- Plugs one pole of a switch unit onto a live busbar and passes 30 A to a lead. It must still grip after being pulled off and refitted.
- Datum: the jaw's axis at the top of the insulator's seat; x along the bar, y across it.
- Busbar: 6.35 mm thick, gripped 33 mm below the seat.
- Insulator: the jaw goes down through an opening 17 mm in x and 19 mm in y. The seat around it runs to 23.5 mm each way in x, and from -13 to 17 mm in y.
- Lead: ring terminal under an M5 screw at x = 15.5, y = 0, with its nut held in the insulator.
- Pilot holes for 3.5 mm tapping screws: x = -15.5, y = 0 and x = 15.5, y = 10.
- Indoors, 480 V.
- Needed: 9,000 a year.

The jaw has to be conductor and spring at once. I make it in one piece from 1 mm beryllium copper strip, so no separate spring is needed. At 9,000 a year a blanking die pays, and a multi-slide forms the bends.

Two leaves, 16 mm wide, stand about 3 mm apart at rest. A 6.35 mm bar bends each by 1.7 mm over about 32 mm. The stress is 1.5 x 130,000 x 1 x 1.7 / 32² = about 320 MPa. Plain copper would take a set at that; hardened beryllium copper does not. Each leaf presses with 130,000 x 16 x 1.7 / (4 x 32³) = 27 N. The ends flare to a 9.6 mm mouth, so the bar may stand 1.6 mm to either side and still enter.

The flat top carries the terminal on an ear. Its narrowest section is 10 mm², which gives 3 A/mm². Two tapping screws hold the stab, so it cannot turn as the terminal is tightened. Silver plating keeps the contact faces' resistance low.

The part in CadQuery (millimetres):

```python
"""Stab."""

from math import tan
import cadquery as cq

M5_CLEAR = 5.5
ST_CLEAR = 4
STAB_T = 1
STAB_EAR = 15.5
STAB_FIX = [(-STAB_EAR, 0), (STAB_EAR, 10)]


def bent(points, t, r):
    """Section of sheet t thick along a centre line; r is the inner radius."""
    points = [cq.Vector(*point) for point in points]
    to_left = cq.Vector(0, 0, t / 2)
    start = points[0] + to_left.cross((points[1] - points[0]).normalized())
    section = cq.Workplane("YZ").moveTo(start.x, start.y)
    # up one side of the sheet and back down the other
    for side in (points, points[::-1]):
        for a, corner, b in zip(side, side[1:], side[2:]):
            before, after = (corner - a).normalized(), (b - corner).normalized()
            setback = (r + t / 2) * tan(before.getAngle(after) / 2)
            arc_start = corner - before * setback + to_left.cross(before)
            arc_end = corner + after * setback + to_left.cross(after)
            section = section.lineTo(arc_start.x, arc_start.y).tangentArcPoint(
                (arc_end.x, arc_end.y), relative=False
            )
        left = to_left.cross((side[-1] - side[-2]).normalized())
        for end in (side[-1] + left, side[-1] - left):
            section = section.lineTo(end.x, end.y)
    return section.close()


half = [(8.5, STAB_T / 2), (1.8, -33.5), (5.2, -38.5)]
spring = bent([(-y, z) for y, z in reversed(half)] + half, STAB_T, 2).extrude(8, both=True)

ear = (
    cq.Workplane("XY")
    .center(STAB_EAR, 5)
    .rect(11, 20)
    .extrude(STAB_T)
    .edges("|Z")
    .fillet(2)
)
plate = (
    cq.Workplane("XY")
    .rect(2 * STAB_EAR + 11, 10)
    .extrude(STAB_T)
    .edges("|Z")
    .fillet(2)
    .union(ear)
    .faces(">Z")
    .workplane(origin=(0, 0, 0))
    .pushPoints(STAB_FIX)
    .hole(ST_CLEAR)
    .faces(">Z")
    .workplane(origin=(0, 0, 0))
    .pushPoints([(STAB_EAR, 0)])
    .hole(M5_CLEAR)
)

result = spring.union(plate)
```
